- Moving half of the end stop at a robot's elbow: it turns with the elbow and meets a fixed rubber cushion.
- Datum: elbow axis. x runs out along a radius, y across it, z along the axis; mm.
- It sits in a notch of an aluminium housing: floor at x 53, walls at y −15.15 and 21.15, corners R3.5, z 0 to 12.
- The floor has two M6 threads along x, at y 3 and y 15, both at z 6. At y 3 the aluminium under the floor is only about 8.5 mm thick.
- The cushion reaches from x 71.5 to 95.5 and from z 2 to 14, and must be met at y 9. It pushes toward −y.
- A fixed cheek passes at z 14.
- Load: the drive's peak of 137 N m. In a full-speed crash an estimated 75 J must be stopped within about 5 mm, a mean of 15 kN on the cushion.
- Indoors; 600 a year.

The drive alone presses with 137 / 0.0835 = 1.6 kN, which any steel would bear. The crash decides. 15 kN is its mean. Rubber pushes harder the further it is squeezed, so the peak is about twice that: 30 kN. It acts 24.5 mm above the foot and gives 735 N m. At the root of a blade 12 mm thick that would be about 760 MPa, where 12 mm plate of quenched and tempered 42CrMo4 yields at about 750. So the dog is 24 mm thick. Its root, 24 × 24 mm less two screw holes, bears about 380 MPa. The cushion presses 7 mm off the middle of the dog, and that twist adds about 70 MPa of shear; together they count as about 400 MPa. S235 would bend; 42CrMo4, which yields at about 650 in this thickness, does not.

The shape has one thickness, 24 mm, so it is cut by water jet from plate that is already tempered, 25 mm milled down to 24, then drilled and powder-coated. A laser's edge can lean by about 0.3 mm at this thickness, which is all the play that the notch has. The foot is masked: the water jet is good to about ±0.2 mm, and with 0.08 mm of powder on each end a wide foot would exceed the notch's 0.3 mm of play.

The foot fills the notch, which takes the push. Its toe lies on the side away from the cushion. A blow tips the dog about that toe and pulls on all four screws. Two screws go through the 6 mm heel. The blade stands over the other two threads, so those screws run 42 mm down through the blade from its tip.

The peak of the crash also sets the number of screws. 30 kN acts 27.5 mm above the middle of the foot and gives 825 N m. The screws lie 18 and 30 mm from the toe. With one pair, each would be pulled with about 17 kN, and 8 mm of M6 thread in cast aluminium strips at about 13 kN. A cushion that gives more is no way out, since the blow must be stopped within about 5 mm. So a second pair stands beside the first, and each screw is pulled with about 8.6 kN.

The dog takes its extra 12 mm away from the cheek, and reaches from z −12 to 12. It does not go into a notch 12 mm deep. The housing's designer is asked to carry the notch on to z −12, and to add two M6 threads like the first, at y 3 and y 15, both at z −6.

The back slopes from the toe to a 12 mm tip, since the bending falls off outward.

The part in build123d (millimetres):

```python
"""Stop dog. Its foot sits in a notch of the elbow's drum; a blow tips it about its toe, against its four screws."""

import math
from collections import namedtuple
from build123d import *

LEAD_IN = 0.5
PITCH = {3: 0.5, 4: 0.7, 5: 0.8, 6: 1, 8: 1.25, 12: 1.75}
CLEARANCE = {3: 3.4, 4: 4.5, 5: 5.5, 6: 6.6, 8: 9, 12: 13.5}
ELBOW_HALF = 68
STOP_T = 12
DOG_ANGLE, DOG_SEAT, DOG_FOOT_T, DOG_TIP = -49, 53, 6, 95
DOG_TOE, DOG_BACK, DOG_FACE, DOG_HEEL = -15, -3, 9, 21  # across the dog; its face meets the cushion
DOG_T, DOG_SCREW_Z = 24, (6, -6)  # reaches from the drum's face away from the cheek; two pairs of screws share a blow
LEFT = Rot(-90, 0, 0)
FRONT = Rot(0, 90, 0)
ORIGIN = (0, 0)
ON_FACE = (Align.CENTER, Align.CENTER, Align.MIN)


def left(point, y):
    return Pos(point[0], y, point[1]) * LEFT


def spin(angle):
    return Rot(0, 0, angle)


DRILL_POINT, JIG_DRILL_POINT = 140, 118
Facing = namedtuple("Facing", "at length width height", defaults=[4])
Seat = namedtuple("Seat", "at d height fit", defaults=[False])  # from its floor up; a fit has a lead-in
Pocket = namedtuple("Pocket", "at length width radius height")
Spots = namedtuple("Spots", "places d height")
Drilled = namedtuple("Drilled", "places d depth point", defaults=[DRILL_POINT])
Reamed = namedtuple("Reamed", "places d depth point", defaults=[DRILL_POINT])
Tapped = namedtuple("Tapped", "places d depth")


def pilot_hole(hole):
    """Diameter and depth of the drill that goes first."""
    if isinstance(hole, Tapped):
        return round(hole.d - PITCH[hole.d], 1), hole.depth + 2 * PITCH[hole.d]
    if isinstance(hole, Reamed):
        return hole.d - 0.15, hole.depth + (0 if hole.point == JIG_DRILL_POINT else 1)  # the jig reams to the bottom
    return hole.d, hole.depth


def boss(places, d, height, mode=Mode.ADD):
    with Locations(places):
        Cylinder(d / 2, height, align=ON_FACE, mode=mode)


def bore(places, d, height):
    boss(places, d, height, Mode.SUBTRACT)


def turned(profile):
    """A body of revolution from (diameter, z) corners."""
    with BuildPart() as body:
        with BuildSketch(Plane.XZ):
            Polygon(*[(d / 2, z) for d, z in profile], align=None)
        revolve(axis=Axis.Z)
    return body.part


def machine(features):
    """Cuts faces, seats and holes into the part being built."""
    holes = []
    for cut in features:
        if isinstance(cut, Facing):
            with Locations(cut.at):
                Box(cut.length, cut.width, cut.height, align=ON_FACE, mode=Mode.SUBTRACT)
        elif isinstance(cut, Pocket):
            extrude(cut.at * rounded(cut.length, cut.width, cut.radius), cut.height, mode=Mode.SUBTRACT)
        elif isinstance(cut, Spots):
            bore(cut.places, cut.d, cut.height)
        elif isinstance(cut, Seat):
            mouth = [(cut.d, cut.height - LEAD_IN), (cut.d + 2 * LEAD_IN, cut.height)] if cut.fit else [(cut.d, cut.height)]
            add(cut.at * turned([(0, 0), (cut.d, 0), *mouth, (0, cut.height)]), mode=Mode.SUBTRACT)
        else:
            d, depth = pilot_hole(cut)
            point = d / 2 / math.tan(math.radians((DRILL_POINT if isinstance(cut, Tapped) else cut.point) / 2))
            step = [(d, -z) for z in sorted({cut.depth, depth})] if d != cut.d else []
            tool = turned([(0, 1), (cut.d, 1), (cut.d, -cut.depth), *step, (0, -depth - point)])
            holes += [at * tool for at in cut.places]
    if holes:
        add(holes, mode=Mode.SUBTRACT)


def rounded(length, width, radius, centre=(0, 0)):
    with BuildSketch() as outline:
        with Locations(centre):
            RectangleRounded(length, width, radius)
    return outline.sketch


def outline_of(*points, radius=0):
    """A closed outline; a third number on a point is the radius of the arc that leads to it."""
    with BuildSketch() as outline:
        with BuildLine():
            for a, b in zip(points, [*points[1:], points[0]]):
                RadiusArc(a[:2], b[:2], b[2]) if len(b) > 2 else Line(a[:2], b)
        make_face()
        if radius:
            fillet(outline.vertices(), radius)
    return outline.sketch


DOG_AT = left(ORIGIN, ELBOW_HALF - STOP_T) * spin(-DOG_ANGLE)
DOG_SCREWS = [Pos(x, (DOG_FACE + y) / 2, z) * FRONT for x, y in ((DOG_SEAT + DOG_FOOT_T, DOG_HEEL), (DOG_TIP, DOG_BACK)) for z in DOG_SCREW_Z]
DOG_NOTCH = Pocket(DOG_AT * Pos(DOG_SEAT + 7, (DOG_TOE + DOG_HEEL) / 2, STOP_T - DOG_T), 14, DOG_HEEL - DOG_TOE + 0.3, 3.5, DOG_T)
DOG_CUTS = [Drilled([at], CLEARANCE[6], at.position.X - DOG_SEAT + 1) for at in DOG_SCREWS]

instep = DOG_SEAT + DOG_FOOT_T
with BuildSketch() as outline:
    add(outline_of((DOG_SEAT, DOG_HEEL), (DOG_SEAT, DOG_TOE), (instep, DOG_TOE), (DOG_TIP, DOG_BACK), (DOG_TIP, DOG_FACE), (instep, DOG_FACE), (instep, DOG_HEEL)))
    fillet(outline.vertices().filter_by_position(Axis.X, instep - 1, DOG_TIP + 1), 0.8)
    fillet(outline.vertices().group_by(Axis.X)[0], DOG_NOTCH.radius)
with BuildPart() as dog:
    extrude(Pos(0, 0, STOP_T - DOG_T) * outline.sketch, DOG_T)
    machine(DOG_CUTS)

result = dog.part
```
